This cap clamps a crank to its drive spindle in a cassette handler that works in vacuum.

- Spindle: a flat 6.6 mm wide and 7 mm high, 5 mm from the axis.
- Crank: a face 46 mm long and 7 mm high, split in the middle by the spindle. It lies 0.2 mm lower than the flat.
- Two M3 threads in that face, 36 mm apart and centred on the flat, 9.8 mm deep.
- The joint passes 0.3 N m in either direction and must have no play. Tightening the screws fully must not bend the cap for good.
- Everything turns within 32 mm of the spindle's axis. There is 0.5 mm free below the crank and 1 mm above it.
- 150 are needed a year.
- Surroundings: 0.01 mbar, nitrogen, 15 to 60 °C, alcohol. No zinc, paint or ordinary grease.

The 0.2 mm step makes this cap a spring. It rests on the flat in the middle, and the screws bend its ends down toward the crank. That preload removes the play.

I make it a plain bar of 46 x 7 x 6 mm, the same outline as the crank's face, with two 3.4 mm clearance holes. If the screws close the whole gap over their 36 mm span, the stress is 6 × 71 000 × 6 × 0.2 / 36² = 394 MPa. 6061-T6 yields at about 240 MPa and would stay bent. 7075-T6 yields at about 500 MPa, so I use that. The clamping force is then about 48 × 71 000 × 126 × 0.2 / 36³ = 1.8 kN.

It is milled from flat bar and black anodised. 7075 holds 5 to 6% zinc, so the cap misses the rule if that covers alloys as well as coatings. This has to be settled with the customer.

The part in build123d (millimetres):

```python
"""Crank cap."""

from build123d import *

Z = Vector(0, 0, 1)
LEFT, RIGHT = SIDES = (-1, 1)
FROM_FOOT = (Align.CENTER, Align.CENTER, Align.MIN)
CLEAR = {3: 3.4, 4: 4.5, 5: 5.5, 6: 6.6}
CRANK_T = 7
CRANK_HALF = 23
CLAMP_X = 18
CAP_T = 6


def holes(mouths, way, d, depth, sink=0):
    """Holes that run from their mouths along way, countersunk to the diameter sink."""
    with Locations(*[Plane(mouth, z_dir=way) for mouth in mouths]):
        Cylinder(d / 2, depth, align=FROM_FOOT, mode=Mode.SUBTRACT)
        if sink:
            Cone(sink / 2, d / 2, (sink - d) / 2, align=FROM_FOOT, mode=Mode.SUBTRACT)


with BuildPart() as cap:
    with BuildSketch():
        RectangleRounded(2 * CRANK_HALF, CRANK_T, 0.5)
    extrude(amount=CAP_T)
    holes([(s * CLAMP_X, 0) for s in SIDES], Z, CLEAR[3], CAP_T)

result = cap.part
```
